A mower's blade spindle turns at 3,600 rpm in two sealed 6205 bearings (25 x 52 x 15 mm). The outer rings sit against shoulders in the housing, 42 mm apart, and the housing's bore between them is 46 mm. The 25 mm shaft is clamped lengthwise by an M10 bolt, class 8.8, which pulls about 27 kN through everything stacked on it, both inner rings included.

Fill the gap between the inner rings so that this clamp force never reaches the balls. The inner rings are about 33 mm across at their faces, and the seals begin just outside that. 800 a year.

The spacer must be as long as the housing's shoulders are apart, 42 mm. If it were shorter, tightening the bolt would squeeze the bearings against each other, so this length is the one size to hold closely, with both ends square.

At 32 mm outside it bears on the inner rings and stays clear of the seals, and it has 7 mm all round to the housing. The bore is 25.2 mm, which slides over the shaft without rattling.

Inside the 0.5 mm chamfers, each end face has about 216 mm². The 27 kN give 125 MPa there, well within free-cutting steel. Nothing is welded to it, so I can use that steel and turn, bore and part it quickly from bar. It is zinc plated against damp.

CAD program (build123d, mm):

```python
"""Spindle spacer."""

from build123d import *

SPINDLE_BEARING = (25, 52, 15)  # 6205
HOUSING_L = 72


def outline(corners):
    """A face through corners (x, y) or (x, y, radius)."""
    points = [tuple(c[:2]) for c in corners]
    area = sum(a[0] * b[1] - a[1] * b[0] for a, b in zip(points, points[1:] + points[:1]))
    with BuildSketch() as face:
        Polygon(*(points if area > 0 else points[::-1]), align=None)
        for x, y, radius in (c for c in corners if len(c) > 2 and c[2]):
            fillet(face.vertices().sort_by_distance((x, y, 0))[0], radius)
    return face.sketch


def half_section(corners):
    """Corners (radius, z) of a round piece, ready to be revolved."""
    return Plane.XZ * outline(corners)


def sleeve_section(outer, bore, length, edge=0.5):
    R, r = outer / 2, bore / 2
    return half_section([(r + edge, 0), (R - edge, 0), (R, edge), (R, length - edge), (R - edge, length), (r + edge, length), (r, length - edge), (r, edge)])


outer = 32
bore = 25.2
length = HOUSING_L - 2 * SPINDLE_BEARING[2]
edge = 0.5

with BuildPart() as piece:
    revolve(sleeve_section(outer, bore, length, edge))

result = piece.part
```
